- Two of these hold a sweeper's roll-out bin in place; each turns on the bin and hooks on to the machine's floor plate.
- Datum: the pivot, an M8 bolt on the bin.
- Floor plate: 3 mm thick, top face 62 mm above the pivot. It has a slot 10 mm wide and 20 mm long; the slot's rear edge is 100 mm ahead of the pivot. The plate ends 12 mm behind the slot.
- The bin's back is 22 mm ahead of the pivot, and can serve as a stop. From 23 mm below the pivot the bin slopes forward to its flat top, which starts 80 mm ahead of the pivot and lies 50 mm above it.
- Hand grip: a bought vinyl sleeve for a tongue of 10 × 4 mm, behind the bin.
- Load: 500 N rearwards on the hook, from the bin's slope, its seals and bumps.
- It must not shake open, and one hand opens it.
- Outdoors; 400 a year.

Hook, pivot and handle all lie in one plane, so the latch is a single laser-cut profile. The grip's sleeve sets the thickness at 4 mm, which leaves 3 mm on each side in the slot. It is zinc plated, since paint would wear off at hook and pivot.

The nose dips 9 mm into the slot. Its holding face slants to follow, nearly, the arc round the pivot, so that the hook can swing out. The pivot lies lower than the hook, so the bin's pull still turns it down. Behind the nose the profile rests on the floor plate, 15 mm deep. There 500 N acts about 9.5 mm off centre, and gives about 40 MPa. The pull, 60 mm above the pivot, also presses the profile on the plate, with up to 500 × 60 / 100 = 300 N at the slot's edge. So the worst place is 20 mm further back, where the arm bends down: 500 × 9.5 + 300 × 20 = 10 750 N mm, which with the pull itself gives about 80 MPa. The mild steel, S235, yields at 235 MPa.

Pressing the tongue down by 14° lifts the nose 25 mm, well out of the slot. A heel below the pivot then meets the bin's back, so the latch stops there. A 30 mm disc round the 8.3 mm pivot hole gives the friction washer a full seat, which keeps the latch where it is left.

The model, in build123d:

```python
"""Latch, in the sweeper's coordinates: the pivot is at x = 380, z = 383; the front is toward -x, and up is +z."""

from math import acos, atan2, copysign, cos, degrees, hypot, radians, sin, tan
from build123d import *

DECK = 445
HOPPER_BACK = 358
CUT = Mode.SUBTRACT
X, Y, Z = Vector(1, 0, 0), Vector(0, 1, 0), Vector(0, 0, 1)


def polar(r, degrees, centre=(0, 0)):
    return centre[0] + r * cos(radians(degrees)), centre[1] + r * sin(radians(degrees))


def both(v, about=0):
    return about - v, about + v


def shifted(corners, by, closed=True):
    """Corners (u, v, radius) moved to the left of their line, each with the angle that the line turns there."""
    at, moved = [Vector(*c[:2]) for c in corners], []
    for k, p in enumerate(at):
        before = (p - at[k - 1] if closed or k else at[1] - p).normalized()
        after = (at[(k + 1) % len(at)] - p).normalized() if closed or k < len(at) - 1 else before
        turn = atan2(before.cross(after).Z, before.dot(after))
        q = p + Z.cross(before) * by - before * by * tan(turn / 2)
        r = corners[k][2] if len(corners[k]) > 2 else 0
        moved.append((q.X, q.Y, max(r - copysign(1, turn) * by, 0) if r else 0, turn))
    return moved


def outline(corners, grow=0):
    """A sketch through corners (u, v) or (u, v, radius), larger all round by grow."""
    if sum(c[3] for c in shifted(corners, 0)) < 0:
        corners = corners[::-1]
    corners = shifted(corners, -grow)
    at, bends, edges = [Vector(*c[:2]) for c in corners], [], []
    for k, (_, _, r, turn) in enumerate(corners):
        back, on = (at[k - 1] - at[k]).normalized(), (at[(k + 1) % len(at)] - at[k]).normalized()
        reach = r * tan(abs(turn) / 2)
        crown = at[k] + (back + on).normalized() * (r / cos(turn / 2) - r) if reach > 1e-6 else None
        bends.append((at[k] + back * reach, crown, at[k] + on * reach))
    for (start, crown, end), following in zip(bends, bends[1:] + bends[:1]):
        if crown is not None:
            edges.append(Edge.make_three_point_arc(start, crown, end))
        if (following[0] - end).length > 1e-6:
            edges.append(Edge.make_line(end, following[0]))
    return Face(Wire(edges))


def across(axis, at):
    """The sketch plane across an axis: x has (y, z), y has (x, z), z has (x, y); a plane is offset."""
    if isinstance(axis, Plane):
        return axis.offset(at), axis.z_dir
    return {"x": (Plane.YZ.offset(at), X), "y": (Plane.XZ.offset(-at), Y), "z": (Plane.XY.offset(at), Z)}[axis]


def push(axis, start, end, sketches, mode):
    plane, way = across(axis, min(start, end))
    extrude([plane * s for s in sketches], abs(end - start), dir=way, mode=mode)


def slab(axis, start, end, *outlines, mode=Mode.ADD):
    """Extrudes outlines along an axis."""
    push(axis, start, end, [outline(o) for o in outlines], mode)


def rod(axis, start, end, d, places=((0, 0),), mode=Mode.ADD):
    """Extrudes circles along an axis."""
    push(axis, start, end, [Pos(*p) * Face(Wire.make_circle(d / 2)) for p in places], mode)


def holes(axis, start, end, d, places=((0, 0),)):
    rod(axis, start, end, d, places, CUT)


def slot(a, b, d):
    """The outline of a slot or a link of width d, from centre a to centre b."""
    way = (Vector(*b) - Vector(*a)).normalized() * d / 2
    side = Z.cross(way)
    return [(p.X, p.Y, d / 2) for p in (Vector(*a) - way - side, Vector(*b) + way - side, Vector(*b) + way + side, Vector(*a) - way + side)]


def wrap(a, ra, b, rb, grow=0):
    """The sketch inside a belt that runs round two circles."""
    line, spread = degrees(atan2(b[1] - a[1], b[0] - a[0])), degrees(acos((ra - rb) / hypot(b[0] - a[0], b[1] - a[1])))
    first = [polar(ra + grow, line + t, a) for t in (spread, 180, -spread)]
    second = [polar(rb + grow, line + t, b) for t in (-spread, 0, spread)]
    return Face(Wire([Edge.make_three_point_arc(*first), Edge.make_line(first[2], second[0]), Edge.make_three_point_arc(*second), Edge.make_line(second[2], first[0])]))


def span(a, b):
    return hypot(a[0] - b[0], a[1] - b[1])


def swung(p, centre, angle):
    """Where a point (x, z) goes as it turns about +y."""
    return polar(span(p, centre), degrees(atan2(p[1] - centre[1], p[0] - centre[0])) - angle, centre)


LATCH_PIVOT, LATCH_SWING, LATCH_T, LATCH_GRIP = (380, 383), 14, 4, ((452, 366), (494, 314))

with BuildPart() as latch:
    heel = swung((HOPPER_BACK + 5, 340), LATCH_PIVOT, -LATCH_SWING)
    hook = [(279.3, DECK), (274.7, 436), (268, 436), (260, 452, 3), (270, 460, 4), (312, 460, 20), (384, 400), (378, 366), (303, DECK, 8)]  # the seal's push draws it shut
    slab("y", *both(LATCH_T / 2), hook, slot(*LATCH_GRIP, 10))
    push("y", *both(LATCH_T / 2), [wrap(LATCH_PIVOT, 12, heel, 5), wrap(LATCH_PIVOT, 12, LATCH_GRIP[0], 6)], Mode.ADD)
    rod("y", *both(LATCH_T / 2), 30, [LATCH_PIVOT])
    holes("y", *both(LATCH_T), 8.3, [LATCH_PIVOT])

result = latch.part
```
